We need the last intermediate shaft of an actuator's gear train. It takes torque from a keyed wheel and drives the output gear at a quarter of its own speed.

Measure from the face of the rear bush's flange. The front bush's flange face is at 22; both bushes have an 8 mm bore, 5.5 long. The wheel sits from 1.5 to 9, with a 10 mm bore and a keyway for a parallel key 3x3x6. The output gear lies from 10.5 to 20.5: 48 teeth, module 1.25, profile shift −0.4, 20 degrees, on an axis 37.5 away.

The shaft turns at 720 rpm and sees 3.7 Nm when the overload clutch slips. It runs in grease, in both directions. Yearly need: 3,000.

A quarter of the speed against 48 teeth means 12 teeth, and a shift of +0.4 restores the 37.5 centre distance. It also thickens the roots of so small a pinion.

Pinion and shaft are one piece. The teeth's root diameter is 12.9, so a separate pinion on a 10 mm seat would have almost no metal left over its keyway. The shaft is turned and hobbed in 16MnCr5, then hardened and ground.

The teeth run from 9 to 20.8, past the output gear on both sides, and their rear end is the wheel's shoulder. The wheel is pressed on a 10.02 seat. Even if the key took all the torque, 3.7 Nm / 5 mm = 740 N would press on it with about 200 MPa, which a steel key bears.

Journals are 7.97, and the shoulders stand 21.2 apart, which leaves 0.8 mm of end play between the bushes.

The model, in build123d:

```python
"""Second pinion shaft.

Z = 0 is the rear journal's shoulder, 0.4 in front of the rear bush's flange face when the end play is shared equally.
Sizes named ..._AT count from a face 33 behind that flange face.
"""

from math import acos, cos, degrees, dist, pi, radians, sin, tan
from build123d import *

def polar(radius, angle):
    return (radius * cos(radians(angle)), radius * sin(radians(angle)))


SECOND_PINION = (1.25, 12, 0.4)
BACKLASH = 0.05


def tip_diameter(gear):
    return gear[0] * (gear[1] + 2 + 2 * gear[2])


BUSH_BOSS_AT = 32
MOTOR_AT = 61
PLATE = 5
PLATE_AT = MOTOR_AT - PLATE
BUSH, BUSH_FLANGE, END_PLAY = (8, 10, 4.5), (15, 1), 0.8
WHEEL_WIDTH = 7.5
WHEEL_BORE = 10
SECOND_WHEEL_AT = 34.5
KEY = (3, 6)
KEY_SINK = 1.8
GEAR_SHAFT_AT, JOURNAL = BUSH_BOSS_AT + BUSH_FLANGE[1] + END_PLAY / 2, 5.5
GEAR_SHAFT_SPAN = PLATE_AT - BUSH_BOSS_AT - 2 * BUSH_FLANGE[1] - END_PLAY
JOURNAL_D, WHEEL_SEAT = BUSH[0] - 0.03, WHEEL_BORE + 0.02
SECOND_TEETH = (SECOND_WHEEL_AT + WHEEL_WIDTH - GEAR_SHAFT_AT, GEAR_SHAFT_SPAN - 0.8)
SECOND_KEY_Z = SECOND_TEETH[0] - WHEEL_WIDTH / 2


def shaft_steps(pinion, teeth):
    return [(JOURNAL_D, -JOURNAL, 0, 0.5, 0), (WHEEL_SEAT, 0, teeth[0], 0.3, 0), (tip_diameter(pinion), *teeth),
            (WHEEL_SEAT, teeth[1], GEAR_SHAFT_SPAN, 0, 0.3), (JOURNAL_D, GEAR_SHAFT_SPAN, GEAR_SHAFT_SPAN + JOURNAL, 0, 0.5)]


def polygon(points, plane=Plane.XY, radius=0):
    area = sum(a[0] * b[1] - a[1] * b[0] for a, b in zip(points, points[1:] + points[:1]))
    with BuildSketch(plane) as sketch:
        Polygon(*(points if area > 0 else points[::-1]), align=None)
        if radius:
            fillet(sketch.vertices(), radius)
    return sketch.sketch


def level(z):
    return Plane.XY.offset(z)


def contour(steps, inside=False):
    """The (diameter, z) corners along a table of steps."""
    points, way = [], 2 if inside else -2
    for d, start, end, *edges in steps:
        first, last = edges or (0, 0)
        for point in ((d + way * first, start), (d, start + abs(first)), (d, end - abs(last)), (d + way * last, end)):
            if not points or dist(point, points[-1]) > 1e-6:
                points.append(point)
    return points


def section(steps, bores=()):
    """The half section of a turned piece."""
    inner = contour(bores, inside=True) or [(0, steps[0][1]), (0, steps[-1][2])]
    return polygon([(d / 2, z) for d, z in contour(steps) + inner[::-1]], Plane.XZ)


def teeth_sketch(gear, z):
    """Involute teeth of 20 degrees with round roots; a tooth lies on the X axis."""
    module, count, shift = gear
    pressure, pitch = radians(20), module * count / 2
    base, tip, root = pitch * cos(pressure), tip_diameter(gear) / 2, pitch - module * (1.25 - shift)
    at_base = (pi / 2 + 2 * shift * tan(pressure) - BACKLASH / module) / count + tan(pressure) - pressure
    form = max(base, root + 0.35 * module)
    flank = [(r, degrees(at_base - tan(acos(base / r)) + acos(base / r))) for r in (form + (tip - form) * k / 4 for k in range(5))]
    foot = min(flank[0][1] + degrees(0.3 * module / root), 170 / count)
    knee = (root + 0.1 * module, flank[0][1] + 0.3 * (foot - flank[0][1]))
    with BuildLine() as tooth:
        for side in (-1, 1):
            Spline(*[polar(r, side * a) for r, a in flank])
            ThreePointArc(*[polar(r, side * a) for r, a in (flank[0], knee, (root, foot))])
        ThreePointArc(*[polar(tip, side * flank[-1][1]) for side in (-1, 0, 1)])
        ThreePointArc(*[polar(root, a) for a in (foot, 180 / count, 360 / count - foot)])
    with BuildSketch(level(z)) as sketch:
        make_face([edge.rotate(Axis.Z, k * 360 / count) for k in range(count) for edge in tooth.edges()])
    return sketch.sketch


pinion = SECOND_PINION
teeth = SECOND_TEETH
key_z = SECOND_KEY_Z

steps = shaft_steps(pinion, teeth)
with BuildPart() as shaft:
    extrude(teeth_sketch(pinion, teeth[0]), teeth[1] - teeth[0])
    revolve(section(steps[:2]), Axis.Z)
    revolve(section(steps[3:]), Axis.Z)
    with BuildSketch(Plane.YZ.offset(WHEEL_BORE / 2 - KEY_SINK)):
        with Locations((0, key_z)):
            SlotOverall(KEY[1], KEY[0], rotation=90)
    extrude(amount=KEY[0], mode=Mode.SUBTRACT)

result = shaft.part
```
